- Inner frame of a rack module: holds the circuit board and a setting control, and ties the rear panel's top to the front panel.
- Datum: x = 0 centre line, y = 0 front panel's back, z = 0 its lower edge.
- Front panel: M6 studs, 7.5 mm flanges, 14 mm washers, at x -7.5, z 65 and 135.
- Control: 6 mm bush, 9.5 long, pointing forwards on x 0, z 100, ending 1 to 2 mm behind the panel. Adjustable sideways.
- Floor at z 21: M3 screws at x -7, y 41 and 155.
- Rear panel at y 378: M3 screw at x -12.5, z 140.
- Board, upright: M3 screws at y 53, 113, 173 and z 53, 143.
- Transformer on the floor, y 189 to 259, top z 62.
- Cover inside: x -26 to 27, z 155.
- Five harness ties.
- Load: 100 N down at y 397. Indoors. 200 a year.

The load gives 39.7 N·m at the front panel, so the part must be deep and reach high. An upright web at x -20, up to z 150, does this and is also the board's mounting plate. Behind the board it narrows to a stay above z 72, 10 mm clear of the transformer.

Everything folds from one laser-cut blank of 2 mm aluminium 5052-H32: a foot on the floor, three 30 mm wide front tabs and a rear tab. The outer front tabs meet the panel at its studs. The middle one stands 9 mm back, which brings the bush's end to 1.5 mm behind the panel.

Several bends add up in the control's position. The stud holes are therefore 9 mm on 7.5 mm flanges and the foot's holes 4 mm for M3, so the bracket can be shifted before tightening.

Clinched standoffs and a clinched rear nut avoid loose nuts at the board and the rear panel. The rear nut's 4.2 mm hole lies only 1.4 mm from its tab's bend, so folding would pull it out of round. It is therefore laser-cut at 3 mm and drilled to 4.2 after folding, before the nut is pressed in. The model shows the finished hole, so in the laser's cutting file, unfolded from the model, this hole must be reduced to 3 mm. Pairs of 4 mm holes take the ties. Stress in a tab is estimated at 120 MPa against a yield of 193, still to be tested.

CAD program (build123d, mm):

```python
"""Board bracket. Carries board and trimmer, and ties the floor and the top of the rear panel to the front panel."""

from build123d import *

SET_Z = 100
BRACKET_STUDS = [(-7.5, 65), (-7.5, 135)]
STUD_CLEAR = 9
CASE_L = 378
CASE_BOTTOM = 19
SHEET_T = 2
BEND_R = 2
CORNER_R = 2
BEND = BEND_R + SHEET_T
FLOOR_Z = CASE_BOTTOM + SHEET_T
SIDE_TOP = 40
CLINCH_HOLE = 4.2
FLOOR_HOLE = 4
BRACKET_HOLES = [(-7, 41), (-7, 155)]
STAY_SCREW = (-12.5, 140)
BUSH_HOLE = 6.2
WEB_X, WEB_FRONT, WEB_REAR, WEB_TOP, FOOT_END = -20, 18, 182, 150, 0  # board bracket
TAB_W, TAB_END, ROOT_R, TRIMMER_Y = 30, 8, 1.5, 9
TABS = [(0, BRACKET_STUDS[0], STUD_CLEAR), (TRIMMER_Y, (0, SET_Z), BUSH_HOLE), (0, BRACKET_STUDS[1], STUD_CLEAR)]
STAY_BOTTOM, STAY_REAR, STAY_TAB_W, STAY_TAB_END = 72, CASE_L - WEB_FRONT, 20, -7.5
TIES, TIE_HOLE = {"lamp": (62, 35), "line": (145, 35), "secondary": (206, 84), "output": (275, 102), "signal": (275, 126)}, 4
TIE_HOLES = [(y, z + side * TIE_HOLE) for y, z in TIES.values() for side in (-1, 1)]
BOARD_L = 130
BOARD_W = 100
BOARD_Y = 48
BOARD_Z = 48
STANDOFF_D = 5.4
BOARD_HOLES = [(u, v) for u in (5, BOARD_L / 2, BOARD_L - 5) for v in (5, BOARD_W - 5)]
STANDOFFS = [(BOARD_Y + u, BOARD_Z + v) for u, v in BOARD_HOLES]


def rearward(x, y, z):
    return Plane((x, y, z), x_dir=(-1, 0, 0), z_dir=(0, 1, 0)).location


def forward(x, y, z):
    return Location((x, y, z), (90, 0, 0))


def section(*outside, thick=SHEET_T):
    """Section of a folded sheet, from the corners of its outer face, anticlockwise."""
    with BuildSketch() as folded:
        with BuildLine():
            FilletPolyline(*outside, radius=BEND_R + thick)
            offset(amount=thick, side=Side.LEFT)
        make_face()
    return folded.sketch


with BuildPart() as bracket:
    with BuildSketch(Plane.XZ.offset(-WEB_FRONT)):
        add(section((WEB_X, WEB_TOP), (WEB_X, FLOOR_Z), (FOOT_END, FLOOR_Z)))
    extrude(amount=WEB_REAR - WEB_FRONT, dir=(0, 1, 0))
    with BuildSketch(Plane.YZ.offset(WEB_X)):  # stay
        with Locations((WEB_REAR, STAY_BOTTOM)):
            Rectangle(STAY_REAR - WEB_REAR, WEB_TOP - STAY_BOTTOM, align=Align.MIN)
    extrude(amount=SHEET_T)
    with Locations(*[Location((WEB_X, y, z), (0, 90, 0)) for y, z in TIE_HOLES]):
        Hole(TIE_HOLE / 2)
    with BuildSketch(Plane.XY.offset(STAY_SCREW[1])):
        add(section((STAY_TAB_END, CASE_L), (WEB_X, CASE_L), (WEB_X, STAY_REAR)))
    extrude(amount=STAY_TAB_W / 2, both=True)
    with Locations(rearward(STAY_SCREW[0], CASE_L, STAY_SCREW[1])):
        Hole(CLINCH_HOLE / 2, SHEET_T)  # finished size: laser-cut at 3, drilled after folding, as the bend is near
    for y, (x, z), hole in TABS:
        with BuildSketch(Plane.XY.offset(z)):
            add(section((WEB_X, WEB_FRONT), (WEB_X, y), (TAB_END, y)))
        extrude(amount=TAB_W / 2, both=True)
        with Locations(forward(x, y, z)):
            Hole(hole / 2, SHEET_T)
    corners = bracket.edges().filter_by(Axis.X).filter_by_position(Axis.Z, SIDE_TOP, WEB_TOP, inclusive=(False, False))
    fillet([e for e in corners if e.length < BEND and round(e.center().Z) != STAY_BOTTOM], ROOT_R)
    tips = [e for e in bracket.edges() if e.length < BEND and round(e.center().X, 1) in (TAB_END, STAY_TAB_END, FOOT_END)]
    fillet(tips + [e for e in bracket.edges().filter_by(Axis.X) if round(e.center().Z) == STAY_BOTTOM], CORNER_R)
    with Locations(*[(x, y, FLOOR_Z) for x, y in BRACKET_HOLES]):
        Hole(FLOOR_HOLE / 2)
    with Locations(*[Location((WEB_X, y, z), (0, 90, 0)) for y, z in STANDOFFS]):
        Hole(STANDOFF_D / 2)

result = bracket.part
```
